This is the cover under a robotic mower's battery bay. It carries the pack and presses on the bay's seal.

Measured from the bay's centre:

- Bay: 83 mm square, corner radius 6 mm, narrowing upward by 1° a side.
- Recess for the cover in the chassis underside: 118.8 × 102.8 mm at its mouth, corner radius 14.4 mm, 3 mm deep. Only screw heads may hang below.
- Screws: four thread-forming 3.5 mm, at ±52 mm across and ±38 mm along, with heads 6.6 mm wide and 2.9 high.
- The pack is 80 mm square and weighs 430 g. Its underside must lie 6 mm above the recess's seat, where a foam pad above holds it down.
- A flat sealing band runs from 1 to 7 mm outside the bay's mouth.
- Load: ten times the pack's weight when the mower is set down hard.
- Wet grass and hose jets. 30,000 made yearly.

The cover must be flat outside, flat round the seal and stiff between screws 104 mm apart. I mould it in glass-filled PP, which doesn't swell in wet grass.

The plate is 118 × 102 mm and 3 mm thick, so it lies flush in its recess. The 6 mm under the pack is free height, and I fill it with ribs 2.2 mm thick: a frame that enters the bay with 0.5 mm to spare, and two ribs each way, 32 mm apart. They carry the pack and stiffen the plate.

Ten times 430 g is 42 N. It presses on the middle 80 mm of a 104 mm span, which bends the hatch with 42 × (104 / 4 − 80 / 8) = 672 N mm. The four ribs along that span have 4 × 13.2 = 53 mm³, so the stress is about 13 MPa even without the plate.

Each screw head sits in a recess 8.4 mm wide and 1 mm deep, and stands 1.9 mm below the plate.

The part in build123d (millimetres):

```python
"""Battery hatch, placed as in the mower: the bay's centre lies at x = 0, y = BAY_Y, and z counts up from the ground."""

import math
from build123d import *

CLEAR = {3: 3.4, 3.5: 4, 4: 4.6, 4.2: 4.8}  # holes that screws pass, by the screw's size
BOX_Z = 52
BAY_Y = 9
BAY_SIZE = 83
HATCH, HATCH_T, HATCH_SCREWS = (118, 102, 14), 3, [(52, -29), (52, 47)]
HATCH_DIMPLE, SCREW_RECESS = (-52, -15), (8.4, 1)  # the dimple's x, y; the recess round each screw's head: diameter, depth
HATCH_RIB, HATCH_RIB_PITCH = (2.2, 6), 32  # ribs that stiffen the hatch and carry the pack: thickness, height
BATTERY_Z = BOX_Z + HATCH_T + HATCH_RIB[1]


def tan(degrees):
    return math.tan(math.radians(degrees))


def both(places):
    """Each place, and its twin on the other side."""
    return [(side * p[0], *p[1:]) for p in places for side in ((1, -1) if p[0] else (1,))]


def rounded(corners, plane=Plane.XY, inset=0):
    """For corners (u, v) or (u, v, radius) that run anticlockwise, moved in by inset: where each rounding starts, peaks and ends."""
    points, arcs = [Vector(c[0], c[1]) for c in corners], []
    for k, corner in enumerate(corners):
        a, b = (points[k - 1] - points[k]).normalized(), (points[(k + 1) % len(points)] - points[k]).normalized()
        half, way = math.acos(a.dot(b)) / 2, math.copysign(1, b.cross(a).Z)
        middle = (a + b).normalized()
        tip = points[k] + middle * (way * inset / math.sin(half))
        radius = max(corner[2] - way * inset, 0.5) if corner[2:] else 0
        arc = (tip + a * (radius / math.tan(half)), tip + middle * (radius / math.sin(half) - radius), tip + b * (radius / math.tan(half))) if radius else (tip,)
        arcs.append([plane.origin + plane.x_dir * p.X + plane.y_dir * p.Y for p in arc])
    return arcs


def outline(corners, plane=Plane.XY, inset=0):
    """The closed wire through such corners."""
    arcs, edges = rounded(corners, plane, inset), []
    for arc, following in zip(arcs, arcs[1:] + arcs[:1]):
        edges += [Edge.make_three_point_arc(*arc)] if arc[1:] else []
        edges.append(Edge.make_line(arc[-1], following[0]))
    return Wire(edges)


def oblong(width, length, radius=0, at=(0, 0)):
    """Corners of a rectangle."""
    return [(at[0] + i * width / 2, at[1] + j * length / 2, *([radius] if radius else [])) for i, j in ((1, -1), (1, 1), (-1, 1), (-1, -1))]


def tapered(corners, start, end, draft=1, inset=0, plane=Plane.XY):
    """Two sketches of one outline, at start and end along the plane's normal; the second is smaller by the draft."""
    return [Face(outline(corners, plane.offset(at), inset + abs(at - start) * tan(draft))) for at in (start, end)]


def drafted(corners, start, end, draft=1, inset=0, plane=Plane.XY):
    """The prism between such sketches, as a tool body."""
    ends = tapered(corners, start, end, draft, inset, plane)
    return Solid.make_loft([face.outer_wire() for face in ends], ruled=True) if draft else Solid.extrude(ends[0], plane.z_dir * (end - start))


def peg(at, start, end, d, draft=1, plane=Plane.XY):
    """A boss, or the pin that cores a hole: d across at start, thinner by the draft toward end."""
    foot = Plane(plane.from_local_coords((at[0], at[1], start)), z_dir=plane.z_dir * math.copysign(1, end - start))
    length = abs(end - start)
    return Solid.make_cone(d / 2, d / 2 - length * tan(draft), length, foot) if draft else Solid.make_cylinder(d / 2, length, foot)


def rib(a, b, start, end, thick, draft=0.6, plane=Plane.XY):
    """A rib from a to b in plan, thick at start and thinner toward end."""
    side = Vector(a[1] - b[1], b[0] - a[0]).normalized() * (thick / 2)
    return drafted([(p[0] + way * side.X, p[1] + way * side.Y) for p, way in ((a, -1), (b, -1), (b, 1), (a, 1))], start, end, draft, plane=plane)


def hoop(corners, start, end, outer, inner, draft=1):
    """A flat ring between two insets of an outline."""
    return drafted(corners, start, end, draft, outer) - drafted(corners, start, end, -draft, inner)


def bay_corners(grow=0):
    return oblong(BAY_SIZE + 2 * grow, BAY_SIZE + 2 * grow, 6 + grow, (0, BAY_Y))


def hatch_corners(grow=0):
    return oblong(HATCH[0] + 2 * grow, HATCH[1] + 2 * grow, HATCH[2] + grow, (0, BAY_Y))


def recessed_hole(at, face, end):
    """The hole for a screw of 3.5 that goes in from below, with a recess round its head."""
    return peg(at, face, end, CLEAR[3.5]) + peg(at, face, face + SCREW_RECESS[1], SCREW_RECESS[0], 10)


seat = BOX_Z + HATCH_T
with BuildPart() as hatch:
    loft(tapered(hatch_corners(), seat, BOX_Z, 2), ruled=True)
    add(hoop(bay_corners(), seat, BATTERY_Z, 0.5, 0.5 + HATCH_RIB[0]))
    for off in (HATCH_RIB_PITCH / 2, -HATCH_RIB_PITCH / 2):
        reach = BAY_SIZE / 2 - 1.5
        add([rib((off, BAY_Y - reach), (off, BAY_Y + reach), seat, BATTERY_Z, HATCH_RIB[0]),
            rib((-reach, BAY_Y + off), (reach, BAY_Y + off), seat, BATTERY_Z, HATCH_RIB[0])])
    add([recessed_hole(at, BOX_Z, seat) for at in both(HATCH_SCREWS)] + [peg(HATCH_DIMPLE, BOX_Z, BOX_Z + 1.2, 3, 3)], mode=Mode.SUBTRACT)

result = hatch.part
```
